A monorail trolley needs a main horizontal member just under the rail, 120 a year, half with the buffer end forward and half with it rearward, but with the column always on the same side. From the swivel axis, x across and y along the rail, it locates a 35 mm pin at the centre, four 12 mm roller bolts at x ±70.25, y ±88 mm with 0.5 mm of adjustment, a wear pad's M5 screws at y ±55 and a sensor's M5 screws at x ±9, y −168; it joins a 50 × 100 mm column standing on it at x −148, side plates at y ±107 from x −176 to −86, and a buffer plate at y −200. The column pulls up with 4.5 kN and bends it with 670 N m about y; the upper face lies 9 mm under the rail, and the swivelling frame begins 44 mm under the rail.

Bending between column and side plates sets the thickness. The column's inner wall pulls with 670 / 0.045 + 4,500 / 2 = 17.1 kN. Half of that crosses 57 mm to each side plate: 490 N m. Taken on the 90 mm of plate that meets the side plate, 15 mm thick, this is roughly 145 MPa, which S355 carries.

The outline is laser-cut, with ears about 20 mm beyond the roller axes and a 90 mm wide tongue out to the buffer plate. Holes of 13 mm let the roller bolts shift by 0.5 mm either way. The pin's hole is bored, because it places the swivel.

Nothing rises from either face, so the same plate turned over serves the trolley whose buffer points the other way.

CAD program (build123d, mm):

```python
"""Roller plate."""

from collections import namedtuple
from build123d import *

PITCH = {3: 0.5, 4: 0.7, 5: 0.8, 6: 1, 8: 1.25, 10: 1.5, 12: 1.75, 16: 2, 20: 2.5}
CLEAR = {3: 3.4, 4: 4.5, 5: 5.5, 6: 6.6, 8: 9, 10: 11, 12: 13, 16: 16.5, 20: 21}
LEAD_IN = 0.5
Ring = namedtuple("Ring", "bore outside wide")
RAIL_W = 80
TROLLEY_IN = 107
TROLLEY_BACK = -176
TABLE_Z = (-24, -9)
TONGUE, TONGUE_HALF = 200, 45
ROLLER = Ring(12, 60, 18)
ROLLER_Y = 88
ROLLER_PLAY = 0.25  # a side, of which the bend takes half; set on a piece of rail, by 0.5 either way in the bolt's hole
ROLLER_X = (RAIL_W + ROLLER.outside) / 2 + ROLLER_PLAY
ROLLER_AT = [(x, y) for x in (-ROLLER_X, ROLLER_X) for y in (-ROLLER_Y, ROLLER_Y)]
PAD_SCREW_Y = 55
PIN_D = 35
SENSOR_Y = -168
SENSOR_SCREW_X = 9
X, Y, Z = Vector(1, 0, 0), Vector(0, 1, 0), Vector(0, 0, 1)
CUT = Mode.SUBTRACT


def both(half):
    return (-half, half)


def across(axis, at):
    """The sketch plane square to an axis: (y, z) for x, (x, z) for y, (x, y) for z."""
    return {"x": Plane.YZ.offset(at), "y": Plane.XZ.offset(-at), "z": Plane.XY.offset(at)}[axis]


def outline(corners, plane=Plane.XY):
    """A closed sketch through corners, each rounded by its radius."""
    with BuildSketch(plane, mode=Mode.PRIVATE) as sketch:
        with BuildLine():
            Polyline(*[c[:2] for c in corners], close=True)
        make_face()
        for u, v, radius in (c for c in corners if len(c) > 2 and c[2]):
            fillet(sketch.vertices().sort_by_distance((u, v, 0))[0], radius)
    return sketch.sketch


def prism(corners, span, axis="z", mode=Mode.ADD):
    extrude(outline(corners, across(axis, min(span))), abs(span[1] - span[0]), dir={"x": X, "y": Y, "z": Z}[axis], mode=mode)


def spot(at, out):
    """A place whose z points out of the work."""
    return Location(Plane(origin=at, z_dir=out))


Hole = namedtuple("Hole", "at way d depth kind through sink counter", defaults=("plain", True, 0, None))
Seat = namedtuple("Seat", "at way d depth")


def drilled(holes):
    """Plain, tapped and reamed holes. A blind one has the drill's run-out and point under it."""
    for hole in holes:
        r, deep = hole.d / 2, hole.depth
        mouth = [(r, 0)]
        if hole.sink:
            mouth = [(hole.sink / 2, 0), (r, hole.sink / 2 - r)]
        if hole.counter:
            mouth = [(hole.counter[0] / 2, 0), (hole.counter[0] / 2, hole.counter[1]), (r, hole.counter[1])]
        end = [(r, deep), (0, deep)]
        if not hole.through:
            core, floor = drill_size(hole) / 2 + 0.05 * (hole.kind == "ream"), drill_depth(hole)
            end = [(r, deep), (core, deep), (core, floor), (0, floor + 0.6 * core)]
        section = outline(list(dict.fromkeys([(0, 0), *mouth, *end])), Plane(spot(hole.at, hole.way) * Location(Plane.XZ)))
        revolve(section, Axis(hole.at, hole.way), mode=CUT)


def drill_size(hole):
    return round(hole.d - {"tap": PITCH.get(hole.d, 0) - 0.001, "ream": 0.2 if hole.d < 13 else 0.5, "plain": 0}[hole.kind], 1)


def drill_depth(hole):
    return hole.depth + {"tap": 3 * PITCH.get(hole.d, 0), "ream": 1.5, "plain": 0}[hole.kind]


def bored(seats):
    """Flat-bottomed seats with a lead-in."""
    for seat in seats:
        r = seat.d / 2
        section = outline([(0, 0), (r + LEAD_IN, 0), (r, LEAD_IN), (r, seat.depth), (0, seat.depth)], Plane(spot(seat.at, seat.way) * Location(Plane.XZ)))
        revolve(section, Axis(seat.at, seat.way), mode=CUT)


TABLE_T = TABLE_Z[1] - TABLE_Z[0]
TABLE_HOLES = ([Hole((x, y, TABLE_Z[1]), -Z, CLEAR[12], TABLE_T) for x, y in ROLLER_AT] + [Hole((0, y, TABLE_Z[1]), -Z, 5, TABLE_T, "tap") for y in both(PAD_SCREW_Y)]
               + [Hole((x, SENSOR_Y, TABLE_Z[1]), -Z, CLEAR[5], TABLE_T) for x in both(SENSOR_SCREW_X)])
TABLE_SEAT = Seat((0, 0, TABLE_Z[1]), -Z, PIN_D, TABLE_T)

ear, waist, y = ROLLER_X + 20, 40, TROLLEY_IN
with BuildPart() as plate:
    prism([(TROLLEY_BACK, -y), (-TONGUE_HALF, -y, 12), (-TONGUE_HALF, -TONGUE), (TONGUE_HALF, -TONGUE), (TONGUE_HALF, -y, 12), (ear, -y, 18), (ear, 20 - ROLLER_Y, 18), (waist, 28 - ROLLER_Y, 15),
           (waist, ROLLER_Y - 28, 15), (ear, ROLLER_Y - 20, 18), (ear, y, 18), (TROLLEY_BACK, y)], TABLE_Z)
    bored([TABLE_SEAT])
    drilled(TABLE_HOLES)

result = plate.part
```
